When a tapping head is set to its angle, an M10 screw clamps the wrist along its pivot, and this part passes the screw's force to the wrist's side. That side is an aluminium plate with a 20 mm bore whose mouth is chamfered by 0.5 mm. The pivot ends 1 mm inside the plate's outer face and has an M10 thread, 19 mm deep, in its end. The screw is 20 mm long under a 16 mm head. It is tightened and loosened by hand whenever the head is tilted, to about 15 kN. The shop needs 300 a year.

The screw's head is smaller than the bore it pulls across, so a common thin washer would dish into the hole. This one is a solid disc, turned from C45 bar and blackened.

The outside is 25 mm. The chamfered bore takes away everything inside 21 mm, which leaves a ring of 145 mm2 on the aluminium: 15,000 / 145 = 103 MPa, safe for the plate. The face toward the plate keeps its full 25 mm; only the outer edge is chamfered, by 1 mm.

It is 6 mm thick. Shear round the screw's head is only 15,000 / (π x 16 x 6) = 50 MPa; bending decides the thickness. The head presses at a mean diameter of 13.5 mm and the plate bears at 23 mm, so the moment across the disc is 15,000 x (23 - 13.5) / (2π) = 22,700 N mm. The section beside the bore is 14 mm wide in all, with a modulus of 14 x 6² / 6 = 84 mm3, which gives a mean bending stress of 270 MPa. Normalised C45 yields at about 305 MPa, so 6 mm holds, but 5 mm would come to 389 MPa. The 20 mm screw then passes 6 mm of washer and 1 mm of gap and still has 13 mm of thread in the pivot, short of the hole's end.

The bore is 11 mm, the usual clearance for M10.

The part in CadQuery (millimetres):

```python
"""Pivot washer."""

import cadquery as cq

CLEAR = {3: 3.4, 4: 4.5, 5: 5.5, 6: 6.6, 8: 9, 10: 11}  # ISO 273, medium
PIVOT_HEAD = 25
PIVOT_WASHER_T = 6

body = (
    cq.Workplane("XY")
    .circle(PIVOT_HEAD / 2)
    .extrude(PIVOT_WASHER_T)
    .faces(">Z")
    .edges()
    .chamfer(1)
    .faces(">Z")
    .workplane(origin=(0, 0, 0))
    .hole(CLEAR[10])
)

result = body
```
